When the operator lifts the earthing handle of the incoming-line cubicle, a rod turns the earthing shaft behind the front sheet. Design that rod; 40 a year.

All points are from the lever's pivot, in mm, back and up:

- Open: lever pin at (25.5, -25.5), crank pin at (595.8, -304.7).
- Earthed: lever pin at (-35.9, 3.1), crank pin at (534.6, -275.7).

Both pins are shoulder screws, 8 mm thick and 12 mm long under the head. They start 5 mm to the right of the lever's middle plane. The pivot has a collar 16 mm across in the same space, and the rod must pass it. It also goes through a slot in the front sheet, 50 mm behind the pivot: from 5 to 19 mm to the right, and from 120 mm below the pivot to 30 mm above it.

The hand may put 250 N on a knob 250 mm from the pivot. At mid-stroke the lever arm is 36 mm, so the rod carries 1.7 kN. Against a jam at the open end the arm is only 11.7 mm: 5.3 kN, push or pull. Dry, unheated cubicle.

Both pairs of pins are 635 mm apart, so a rigid rod of that length does the job. I cut it from 10 mm S355 plate by laser, 20 mm wide, with 22 mm eyes and 8.1 mm holes. The laser only marks the holes, which are then drilled: through 10 mm of plate it does not hold the 0.1 mm of play on the pins. Ten millimetres leaves 1 mm of play on each side between the screw's head and its seat, and passes the slot.

A straight rod would fail at the earthed end. There the pivot's centre lies only 13 mm off the line between the pins, and half the rod plus half the collar is 18 mm. So near the lever the rod steps down by 18 mm and comes back to the line 110 mm from the eye. That leaves about 13 mm to the collar. The step is cut in the plane of the plate, so nothing is bent.

The step costs strength. In a jam, 5300 x 18 / 667 gives 143 MPa of bending, plus 27 MPa of direct stress: 170 MPa. The inside corners, of 5 mm radius, raise this to about 300 MPa, still under the yield of S355. Sideways, with hinged ends, the rod buckles at π² x 210,000 x 1667 / 635² = 8.6 kN, above the jam load.

CAD program (build123d, mm):

```python
"""Line earthing rod.

The origin is on the lever pin's axis, in the lever's middle plane, not at the lever's pivot. x runs to the right, y along the line to the crank pin, and z up, square to that line.
"""

import math
from build123d import *

CUBICLE_D = 800
SIDE_H = 1700
RELAY_D, RELAY_SIDE_H = 950, 1850  # this cubicle's depth, and the height of its sides
MOUNT_BACK = 30
INSULATOR_H = 130
INSULATOR_ROW = 210
CONTACT_T = 6
TONGUE_OUT = 60
TONGUE_DOWN = 40
LUG_DOWN = 100
BLADE_Y = -INSULATOR_H - TONGUE_OUT
SHAFT_Y = -35
CRANK_R = 60
EARTH_BLADE_L = 230
SWITCH_CRANK_R = 50
FUSE_BODY = 292
FUSE_CAP = (45, 33)
FUSE_PITCH = FUSE_BODY + FUSE_CAP[1]
SWITCH_Z = 1270
BUS_ISOLATOR_Z, LINE_ISOLATOR_Z = SWITCH_Z + RELAY_SIDE_H - SIDE_H, 480
VT_ISOLATOR_Z = BUS_ISOLATOR_Z - LUG_DOWN
PIVOT_Y = -50
HANDLE_SWING = 140
SHORT_SWING = 120  # two handles of the VT cubicle stand close over each other
ARM_R = 36
ARM_SETTINGS = (-25, 0, 25, 50)
ROD_X = (6, 16)
ROD_W = 20
ROD_EYE = 22
ROD_CRANKED = [(18, -18), (60, -18), (110, 0)]
PIN_HOLE = 8.1
CUT = Mode.SUBTRACT
AXES = {"x": (Plane.YZ, Vector(1, 0, 0)), "y": (Plane.XZ, Vector(0, 1, 0)), "z": (Plane.XY, Vector(0, 0, 1))}


def about(size, middle=0):
    return middle - size / 2, middle + size / 2


def polar(centre, radius, angle):
    return centre[0] + radius * math.cos(math.radians(angle)), centre[1] + radius * math.sin(math.radians(angle))


def bearing(start, end):
    return math.degrees(math.atan2(end[1] - start[1], end[0] - start[0]))


def elbow(centre, arm, pin, link, side):
    """The angle of an arm about centre whose tip a link ties to pin."""
    far = math.dist(centre, pin)
    return bearing(centre, pin) + side * math.degrees(math.acos((arm**2 + far**2 - link**2) / (2 * arm * far)))


def slab(sketch, axis, span, mode=Mode.ADD):
    """Extrudes a sketch, drawn on the other two axes, over a span of this one."""
    plane, way = AXES[axis]
    extrude(Pos(way * min(span)) * plane.location * sketch, abs(span[1] - span[0]), dir=way, mode=mode)


def boss(d, axis, span, spots=((0, 0),), mode=Mode.ADD):
    with BuildSketch() as discs:
        with Locations(*spots):
            Circle(d / 2)
    slab(discs.sketch, axis, span, mode)


def drill(d, axis, span, spots=((0, 0),)):
    boss(d, axis, span, spots, CUT)


def folded(points, t, r=None):
    """The section of a strip of thickness t whose middle runs through points, bent to an inside radius r."""
    path, middle = [Vector(*p) for p in points], (r or t) + t / 2
    ways = [(b - a).normalized() for a, b in zip(path, path[1:])]
    lefts = [Vector(-w.Y, w.X) for w in ways]
    with BuildSketch() as section:
        with BuildLine():
            for off in about(t):
                last = path[0] + lefts[0] * off
                for k, corner in enumerate(path[1:-1]):
                    turn = math.atan2(ways[k].cross(ways[k + 1]).Z, ways[k].dot(ways[k + 1]))
                    radius = math.copysign(middle, turn)
                    centre = corner - ways[k] * radius * math.tan(turn / 2) + lefts[k] * radius
                    arc = [centre + n * (off - radius) for n in (lefts[k], (lefts[k] + lefts[k + 1]).normalized(), lefts[k + 1])]
                    Line(last, arc[0])
                    ThreePointArc(*arc)
                    last = arc[2]
                Line(last, path[-1] + lefts[-1] * off)
            for k in (0, -1):
                Line(path[k] - lefts[k] * t / 2, path[k] + lefts[k] * t / 2)
        make_face()
    return section.sketch


def linkage(x, z, shaft, swing=HANDLE_SWING, arm=CRANK_R):
    """A hand drive at x, z that turns a shaft at (y, z) through a rod: the lever hole to use, the rod, and the pins with the handle up and down."""
    pivot = (PIVOT_Y, z)
    slope = bearing(pivot, shaft) + math.degrees(math.asin(arm / math.dist(pivot, shaft)))
    setting = min(ARM_SETTINGS, key=lambda a: abs(a - slope))
    pins = [polar(pivot, ARM_R, 270 + setting + a) for a in about(swing)]
    half = math.degrees(math.asin(math.dist(*pins) / (2 * arm)))
    length = 5 * round(math.dist(pins[0], polar(shaft, arm, slope + 90 + half)) / 5)
    cranks = [elbow(shaft, arm, pin, length, -1) % 360 for pin in pins]
    return {"x": x, "z": z, "shaft": shaft, "swing": swing, "setting": setting, "rod": length, "pins": pins, "cranks": cranks, "arm": arm}


def earthing(x, z, depth, contact_z, proud=0, shut=0, swing=HANDLE_SWING):
    """The same for an earthing shaft whose blades, at the angle shut, meet tongues at contact_z."""
    contact = (depth - MOUNT_BACK + BLADE_Y - proud, contact_z)
    return {**linkage(x, z, polar(contact, -EARTH_BLADE_L, shut), swing), "shut": shut}


ROTOR_Y = RELAY_D - MOUNT_BACK + BLADE_Y
TERMINAL_Z = SWITCH_Z - INSULATOR_ROW - FUSE_PITCH
VT_TERMINAL_Z = VT_ISOLATOR_Z - INSULATOR_ROW
DRIVES = {
    "Switch rod": linkage(328, 1297, (CUBICLE_D - MOUNT_BACK + SHAFT_Y, SWITCH_Z), arm=SWITCH_CRANK_R),
    "Earthing rod": earthing(328, 783, CUBICLE_D, TERMINAL_Z - TONGUE_DOWN),
    "Fuse isolator rod": linkage(328, 1297, (CUBICLE_D - MOUNT_BACK + BLADE_Y, SWITCH_Z)),
    "Bus isolator rod": linkage(-344, 1100, (ROTOR_Y, BUS_ISOLATOR_Z)),
    "Line isolator rod": linkage(344, 1100, (ROTOR_Y, LINE_ISOLATOR_Z)),
    "Breaker earthing rod": earthing(-344, 565, RELAY_D, BUS_ISOLATOR_Z - INSULATOR_ROW - TONGUE_DOWN, CONTACT_T),
    "Line earthing rod": earthing(344, 565, RELAY_D, LINE_ISOLATOR_Z - INSULATOR_ROW - TONGUE_DOWN, CONTACT_T),
    "VT isolator rod": linkage(-344, 1330, (ROTOR_Y, VT_ISOLATOR_Z), SHORT_SWING),
    "VT earthing rod": earthing(-344, 920, RELAY_D, VT_TERMINAL_Z - TONGUE_DOWN, CONTACT_T, swing=SHORT_SWING),
    "Bus earthing rod": earthing(344, 920, RELAY_D, VT_ISOLATOR_Z + INSULATOR_ROW + TONGUE_DOWN, shut=-35),
}
name = "Line earthing rod"

length = DRIVES[name]["rod"]
spine = [(0, 0), *ROD_CRANKED, (length, 0)]
with BuildPart() as rod:
    slab(folded(spine, ROD_W, 5), "x", ROD_X)
    boss(ROD_EYE, "x", ROD_X, [spine[0], spine[-1]])
    drill(PIN_HOLE, "x", ROD_X, [spine[0], spine[-1]])

result = rod.part
```
